Two ports in an autoclave's lid need a female G1/4 connection each. One takes the pressure gauge, the other the release cock. The laboratory's own test gauge must screw into the gauge's place without an adapter.

**Below.** The lid is 3 mm thick with a 13.5 mm hole. On it lies a bonded seal 1.5 mm thick, whose steel ring runs from 16 to 20 mm diameter and has to be clamped. A G1/4 nut, 6 mm high, tightens from inside.

**Above.** The instruments have a G1/4 male end, 14.5 mm from shoulder to tip, with the thread starting 3 mm from the tip. They seal with the tip, on a flat PTFE ring 9.5 mm outside, 5.2 mm inside and 1.5 mm thick. The gauge also has a spigot, 5 mm in diameter, that stands 2 mm beyond this tip and centres the ring. Their shoulder must not touch first. The cock's inlet is 4 mm and must not be throttled.

Pressure is 4.1 bar at worst, where steam is at 153 °C; in use it is 2.7 bar at 140 °C. People tighten and loosen instruments here with spanners. Two per machine make 4,000 a year.

Sealing at the instrument's tip needs a flat floor at the right depth. The socket is 12.5 mm deep. With the 1.5 mm PTFE ring in place, a 14.5 mm end bottoms with its shoulder still 3.5 mm above the mouth. The upper 10 mm is threaded and engages about 8 mm of the male thread, six turns. The 2.5 mm below stays at core size, 11.8 mm, and holds the ring.

It is turned from 316L bar for the steam, and passivated. The passage is 5.5 mm: 24 mm² against 12.6 mm² in the cock, so it does not throttle. The gauge's 5 mm spigot reaches 0.5 mm past the ring and has room in it.

A hexagon 17 mm across flats lets a spanner hold the socket while an instrument is turned, and leaves 1.9 mm of wall outside the thread. Such a hexagon alone would cover only 0.5 mm of the seal's steel ring, so a 24 mm flange, 3 mm thick, lies under it.

The stud below is 11.5 mm long. Seal, lid and nut use 10.5 mm of it.

The part in build123d (millimetres):

```python
"""Socket."""

from build123d import *

CUT = Mode.SUBTRACT
G14 = 13.16
G14_CORE = 11.8
G14_RELIEF = 11.3
STUD_L, RELIEF_L = 11.5, 2.2
STUD = [(G14_RELIEF, -STUD_L), (G14, 0.9 - STUD_L), (G14, -RELIEF_L), (G14_RELIEF, -RELIEF_L), (G14_RELIEF, 0)]
HEX_AF, HEX_D = 17, 19.6
SOCKET_H, SOCKET_FLANGE, SOCKET_DEPTH, SOCKET_THREAD, SOCKET_BORE = 21, 3, 12.5, 10, 5.5
SOCKET = [*STUD, (24, 0), (24, SOCKET_FLANGE), (HEX_D, SOCKET_FLANGE), (HEX_D, SOCKET_H - 0.8), (HEX_AF, SOCKET_H)]


def revolved(profile):
    with BuildPart() as p:
        with BuildSketch(Plane.XZ):
            Polygon((0, profile[0][1]), *[(d / 2, z) for i, (d, z) in enumerate(profile) if d and (d, z) != profile[i - 1]], (0, profile[-1][1]), align=None)
        revolve(axis=Axis.Z)
    return p.part


def rod(d, z0, z1, slope=0.0):
    """A cylinder, or a cone of diameter d at z0 whose radius grows by slope on the way to z1."""
    return revolved([(d, z0), (d + 2 * slope * abs(z1 - z0), z1)])


def hexagon(af, z0, z1):
    with BuildPart() as p:
        with BuildSketch(Plane.XY.offset(z0)):
            RegularPolygon(af / 2, 6, major_radius=False)
        extrude(amount=z1 - z0)
    return p.part


floor = SOCKET_H - SOCKET_DEPTH
with BuildPart() as p:
    add(revolved(SOCKET))
    add(rod(30, SOCKET_FLANGE, SOCKET_H).cut(hexagon(HEX_AF, 0, SOCKET_H)), mode=CUT)
    add(revolved([(SOCKET_BORE, -STUD_L), (SOCKET_BORE, floor), (G14_CORE, floor), (G14_CORE, SOCKET_H - SOCKET_THREAD), (G14, SOCKET_H - SOCKET_THREAD), (G14, SOCKET_H)]), mode=CUT)

result = p.part
```
